- Holds a round pressure gauge in a sheet wall from behind. Each instrument has two gauges, so 1,000 clamps a year.
- Datum: the gauge's axis and the wall's front face; depths are measured rearwards.
- Wall: 1.5 mm thick, with a 41.5 mm hole. The gauge's 47 mm rim bears on the front.
- Gauge: the case is 41 mm in diameter and ends at a depth of 24 mm. A G1/8 threaded stem, 9.73 mm in diameter, goes on from there and takes a lock nut 14 mm across flats.
- The second gauge is 70 mm below the first.
- The gauge weighs 73 g. The nut's pull must reach the wall and not the gauge's case.
- Dry indoor air, inside the housing.

The nut has to pull the rim against the wall, so something must bridge from the stem to the wall around the case. A U does this with two bends. It is laser-cut from 1.5 mm DC01 steel, tumbled and zinc plated.

The legs stand on the wall's rear face at a depth of 1.5 mm, and the web's inner face is at 24.5 mm. That leaves 0.5 mm behind the case, so the nut's force goes down the legs and doesn't squeeze the gauge, as long as the nut is tightened lightly.

The web sets that limit. It spans 46.5 mm between the middles of the legs, and beside the hole its section modulus is 16 × 1.5² / 6 = 6 mm³. A torque of 0.1 N m pulls with about 0.1 / (0.2 × 0.00973) = 51 N. That bends the web with 51 × 46.5 / 4 = 593 N mm, or 99 MPa, and bows it by about 0.1 mm. Soft DC01 can yield from 140 MPa. A spanner's 1 N m would pull ten times as hard and fold the web on to the case. So the nut is set to 0.1 N m with a torque driver and secured with thread lock; 51 N is ample for a gauge of 73 g.

Inside, the legs are 45 mm apart, 2 mm clear of the case at each side. Over the legs the clamp measures 48 mm, so two fit at the 70 mm pitch with 22 mm between them. A width of 26 mm leaves 8 mm of web beside the 10 mm stem hole.

CAD program (OpenSCAD, mm):

```openscad
// Gauge clamp. The origin is on the gauge's axis at the wall's front face.
// z points forwards, so depths behind that face are negative.

$fn = 96;

T = 1.5;     // sheet
BEND = 1.5;  // its inner bend radius
CORNER = T + BEND;
GAUGE_CASE = 41;
CLAMP_W = 26;
CLAMP_H = 24.5;
HOLE_D = 10;

eps = 0.01;

// An upright rectangle standing on y = 0, with its two lower corners rounded.
module trough(width, height, r) {
    hull() {
        for (side = [-1, 1])
            translate([side * (width / 2 - r), r])
                circle(r);
        translate([-width / 2, r])
            square([width, height - r]);
    }
}

// The bent sheet, seen from its end.
module tray_profile(width, length) {
    difference() {
        trough(width, length, CORNER);
        translate([0, T])
            trough(width - 2 * T, length - T + eps, BEND);
    }
}

module clamp() {
    translate([0, 0, -T - CLAMP_H])
        difference() {
            rotate([90, 0, 90])
                linear_extrude(height = CLAMP_W, center = true)
                    tray_profile(GAUGE_CASE + 7, CLAMP_H);
            translate([0, 0, -eps])
                cylinder(d = HOLE_D, h = T + 2 * eps);
        }
}

clamp();
```
